At the end of a motorised slide, this plate joins the motor to the beam, stops the guide block and carries the home sensor. With x across the rail from its middle and z up from the top of the guide block, the beam's end face is 20 mm wide from z -46 to -16 with M4 threads at x 0, z -23 and -39; the NEMA 17 motor (42 mm square, 22 mm pilot, M3 screws on a 31 mm square) has its axis at x -35, z -24; the block is 32 mm wide from z -12 to 0, a carriage passes just above z 0, and the sensor lies against a face at x 17, with its M3 screw at z -8, 4 mm beyond the beam's end. The lead screw pushes or pulls with up to 400 N, and 1,000 plates are needed a year.

One flat plate can do all three jobs, so I mill it from 6061, 74 x 42 x 8 mm. It reaches from just beyond the motor to the sensor's face at x 17. Its top lies at z -3: 3 mm under the passing carriage, yet 9 mm up the face of the guide block, which makes it a solid stop.

The motor hangs 35 mm beside the beam's screws. When the lead screw pulls the plate off the beam, the bending is greatest across the two 4.5 mm screw holes: 400 x 35 / (33 x 8² / 6) = 40 MPa, far below the alloy's yield of about 275 MPa.

The pilot seat is bored to 22.1 mm and sets the motor's place; four 3.4 mm holes take its screws. The 4.5 mm holes leave the M4 screws some play, so the plate can settle to the lead screw before it is tightened. The sensor's M3 thread runs 8 mm into the edge, in the middle of the thickness.

The part in build123d (millimetres):

```python
"""Motor plate."""

from functools import cache
from build123d import *

X, Y, Z = Vector(1, 0, 0), Vector(0, 1, 0), Vector(0, 0, 1)
PITCH = {3: 0.5, 4: 0.7, 5: 0.8, 6: 1, 8: 1.25, 10: 1.5}
CLEAR = {3: 3.4, 4: 4.5, 5: 5.5, 8: 9}


def pm(half, middle=0):
    return middle - half, middle + half


def grid(us, vs):
    return [(u, v) for u in us for v in vs]


BLOCK_W = 32
BEAM_END_SCREWS = grid([0], (-23, -39))
LEAD_X = -35
LEAD_Z = -24
END_T = 8
MOTOR_W = 42
MOTOR_SCREWS = grid(pm(15.5), pm(15.5))
PILOT_SEAT = 22.1


def on(point, way=Z, across=None):
    return Location(Plane(point, x_dir=across or (Y if way.X else X), z_dir=way))


def up(points, z):
    return [on((x, y, z)) for x, y in points]


def rear(points, y):
    return [on((x, y, z), Y) for x, z in points]


def beside(points, x, side=1):
    return [on((side * x, y, z), X * side) for y, z in points]


def within(frame, spots):
    return [frame * spot for spot in spots]


def rect(us, vs, r=0, mode=Mode.ADD):
    with Locations((sum(us) / 2, sum(vs) / 2)):
        size = abs(us[1] - us[0]), abs(vs[1] - vs[0])
        RectangleRounded(*size, r, mode=mode) if r else Rectangle(*size, mode=mode)


def upright(y):
    """A sketch plane in x and z; it is extruded toward the front."""
    return Plane.XZ.offset(-y)


def slab(plane, us, vs, r, thick, mode=Mode.ADD, taper=0):
    with BuildSketch(plane) as outline:
        rect(us, vs, r)
    extrude(outline.sketch, thick, taper=taper, mode=mode)


def holes(spots, d, depth=None):
    with Locations(*spots):
        Hole(d / 2, depth)


def tapped(spots, d, depth):
    holes(spots, d, depth)
    holes(spots, round(d - PITCH[d] + 0.01, 1), depth + 3 * PITCH[d])


def end_plate(reach):
    """It stands above the rail, and stops the block. It is tightened with the nut run up to it, which centres the screw."""
    slab(upright(END_T), (LEAD_X - 22, reach), pm(MOTOR_W / 2, LEAD_Z), 2, END_T)
    holes(rear(BEAM_END_SCREWS, 0), CLEAR[4])


def motor_seat(x, z, y):
    holes(rear([(x, z)], y), PILOT_SEAT)
    holes(within(on((x, y, z), Y), up(MOTOR_SCREWS, 0)), CLEAR[3])


SENSOR_X = BLOCK_W / 2 + 1
SENSOR_Y = END_T / 2
SENSOR_Z = -8


@cache
def make_motor_plate():
    with BuildPart() as p:
        end_plate(SENSOR_X)
        motor_seat(LEAD_X, LEAD_Z, 0)
        tapped(beside([(SENSOR_Y, SENSOR_Z)], SENSOR_X), 3, 8)
    return p.part


result = make_motor_plate()
```
